The rear door of a bench instrument hinges at its lower edge and must stop level when it is opened by 90°. A stay at each end holds it; this is the right-hand one as seen from the instrument's front, so it is on the left when you face the door.

Measure from the pivot's axis with the door shut: y up the door, z into the cabinet, x outward from the inner face of the door's end flange.

- The flange runs from z -9.5 to 8.5 and has M4 studs at y 17 and 55, z 1.
- The cabinet's rear wall has its inner face at z -7.5. The door's opening ends at x 3, and beyond that is wall to land on.
- The pivot screw's head, 9 mm across, stands inside the flange. The corners of the hinge lug outside it reach 10.3 mm from the pivot.

The door weighs 1.3 kg, with its centre 96.5 mm from the pivot. It is used indoors. Make 40 a year.

To hold the door level, something on it has to meet the inside of the rear wall. A gusset bolted inside the flange does that with one folded tab. It is cut from 2 mm galvanised DX51D, which needs no coating afterwards.

The tab's bearing face lies 7.5 mm from the pivot, the same as the wall, so it lands flat at 90°. It reaches out to x 11 and laps the wall by 8 mm. It runs from 19 to 36 mm from the pivot, clear of the hinge lug.

The door's weight puts 1.3 x 9.81 x 96.5 / 27.5 / 2 = 22 N on each tab. At the fold that bends it with 22 x 7 / (17 x 2² / 6) = 14 MPa, so there is plenty left for a hand on the door.

Two 4.5 mm holes, 38 mm apart, take the studs. The plate is cut away round the pivot and leaves 6 mm to the screw's head. It tapers from the tab towards the upper stud.

CAD program (build123d, mm):

```python
"""Right stay. A gusset inside the door's flange, with its origin on the pivot; its tab lands on the rear wall when the door lies level."""

from build123d import *

CLEAR = {2: 2.4, 3: 3.4, 4: 4.5, 5: 5.5, 6: 6.6, 8: 9}  # clearance holes
WALL = 2
PIVOT_IN = 9.5
GUSSET_H, GUSSET_HEEL, GUSSET_TAB, GUSSET_TAB_W, GUSSET_STUDS = 62, 6, (19, 36), 11, [(17, 1), (55, 1)]  # from the pivot
CUT, HERE = Mode.SUBTRACT, [(0, 0)]


def outline(*corners):
    """A polygon of (x, y) corners; (x, y, r) is rounded."""
    with BuildSketch() as sketch:
        Polygon(*[c[:2] for c in corners], align=None)
        for x, y, r in (c for c in corners if len(c) == 3):
            fillet(sketch.vertices().sort_by_distance((x, y, 0))[0], r)
    return sketch.sketch


def folded(path, t, r):
    """The section of a sheet that lies to the right of path, with bends of inside radius r."""
    points = [Vector(p) for p in path]
    ways = [(b - a).normalized() for a, b in zip(points, points[1:])]
    near, far = [], []
    for p, a, b in zip(points, [ways[0], *ways], [*ways, ways[-1]]):
        q, turn = p + Vector(a.Y + b.Y, -a.X - b.X) * (t / (1 + a.dot(b))), a.cross(b).Z
        radii = [(), ()] if abs(turn) < 1e-9 else [(r,), (r + t,)] if turn > 0 else [(r + t,), (r,)]
        near.append((p.X, p.Y, *radii[0]))
        far.append((q.X, q.Y, *radii[1]))
    return outline(*near, *far[::-1])


def pad(sketch, z0, z1, on=Plane.XY, mode=Mode.ADD):
    extrude(on.offset(z0) * sketch, z1 - z0, dir=on.z_dir, mode=mode)


def boss(d, z0, z1, at=HERE, on=Plane.XY, mode=Mode.ADD):
    with BuildSketch() as sketch:
        with Locations(*at):
            Circle(d / 2)
    pad(sketch.sketch, z0, z1, on, mode)


def bore(d, z0, z1, at=HERE, on=Plane.XY):
    boss(d, z0, z1, at, on, CUT)


land, (near, far) = PIVOT_IN - WALL, GUSSET_TAB
edge = land + WALL + 1
with BuildPart() as stay:
    pad(folded([(0, GUSSET_H), (0, land), (GUSSET_TAB_W, land)], WALL, WALL), -GUSSET_HEEL, far)
    gusset = outline((edge, -GUSSET_HEEL, 2), (GUSSET_H, -GUSSET_HEEL, 2), (GUSSET_H, GUSSET_HEEL, 5), (2 * edge, far, 5), (0, far), (0, near), (edge, near))
    pad(gusset, -WALL, GUSSET_TAB_W, Plane.YZ, Mode.INTERSECT)
    bore(CLEAR[4], -WALL, 0, GUSSET_STUDS, Plane.YZ)

result = stay.part
```
